Two of these carry a side-hung oven door, one above it and one below; 200,000 a year. Datum: the hinge axis, with the door shut.

- The door has two 5 mm pins at each end: one on the axis, the other 12 mm straight behind it. The door must turn by 95 degrees, the second pin moving toward the latch side, and stop there.
- The anchorage is a level steel rail behind the oven's front plate. It has slots for 4.2 mm screws 50 mm behind the axis, at 3 mm to the hinge side and 53 to the latch side.
- The front plate, 0.8 mm thick, stands 24 mm behind the axis and can be slotted to suit.
- Between door and trim there is a gap only 4.5 mm high above and 6.5 below. The door's face is 10 mm ahead of the axis, and a filler begins 14 mm to the hinge side.
- Loads: 170 N downward at the axis; 29 N·m against the stop.

A gap of 4.5 mm leaves room for a flat plate and little else. I take 2 mm low-carbon steel, 70 mm wide and 66.5 long, which passes through a slot in the front plate to its rail. The downward load bends it where it leaves that slot: 170 N x 24 mm on a 70 x 2 section gives 87 MPa.

The plate also contains the stop. Beside the 5.2 mm pivot hole, a curved slot of 12 mm radius and 5.5 width lets the second pin travel 95 degrees, and its end holds the door. No separate check strap is needed. The price is a high force: 29 N·m at 12 mm is 2.42 kN, or 242 MPa of bearing pressure, so the slot's end may mark in the overload test.

Two 3.3 mm pilot holes take the rail's screws. With no bends, one plate serves above and below. A compound die blanks and pierces it, which keeps hole and slot true; then it is tumbled and painted.

The part in FreeCAD (millimetres):

```python
"""Hinge bracket.

The hinge axis stands at x = -240, y = 10, not at the origin. x runs toward the latch side
and y to the rear; z = 0 is the middle of the plate's thickness.
"""

import math

import FreeCAD as App
import Part
from FreeCAD import Vector

HEAVY = 2
SMALL, MEDIUM, LARGE = 2.9, 3.5, 4.2  # tapping screws
PILOT = {SMALL: 2.2, MEDIUM: 2.7, LARGE: 3.3}  # plain holes without collars, so that the plate lies flat on either rail
HINGE_X, HINGE_Y, STOP_R, SWING, BRACKET_X, HINGE_SCREWS = -240, 10, 12, 95, -215, 56
BRACKET_W = 70
BRACKET_Y = 60
PIN_D = 5


def pair(middle, apart):
    return middle - apart / 2, middle + apart / 2


def around_hinge(radius, angle):
    a = math.radians(angle)
    return Vector(HINGE_X + radius * math.cos(a), HINGE_Y + radius * math.sin(a), -HEAVY / 2)


front, back = 1.5, BRACKET_Y + 8
plate = Part.makeBox(
    BRACKET_W, back - front, HEAVY, Vector(BRACKET_X - BRACKET_W / 2, front, -HEAVY / 2)
)
plate = plate.makeFillet(2, [e for e in plate.Edges if e.BoundBox.ZLength > HEAVY / 2])

hole = Part.makeCylinder(PIN_D / 2 + 0.1, HEAVY, Vector(HINGE_X, HINGE_Y, -HEAVY / 2))

screws = [
    Part.makeCylinder(PILOT[LARGE] / 2, HEAVY, Vector(x, BRACKET_Y, -HEAVY / 2))
    for x in pair(BRACKET_X, HINGE_SCREWS)
]

start = 90 - SWING + 1.5
middle, end = start + SWING / 2, start + SWING
inner, outer = pair(STOP_R, PIN_D + 0.5)
# the tips of the slot's round ends
end_r = (outer - inner) / 2
tip_r = math.hypot(STOP_R, end_r)
tip_angle = math.degrees(math.atan2(end_r, STOP_R))
arcs = [
    Part.Arc(around_hinge(outer, start), around_hinge(outer, middle), around_hinge(outer, end)),
    Part.Arc(around_hinge(outer, end), around_hinge(tip_r, end + tip_angle), around_hinge(inner, end)),
    Part.Arc(around_hinge(inner, end), around_hinge(inner, middle), around_hinge(inner, start)),
    Part.Arc(around_hinge(inner, start), around_hinge(tip_r, start - tip_angle), around_hinge(outer, start)),
]
outline = Part.Wire([arc.toShape() for arc in arcs])
stop = Part.Face(outline).extrude(Vector(0, 0, HEAVY))  # its end stops the door

result = plate.cut([hole, stop] + screws)
Part.show(result)
```
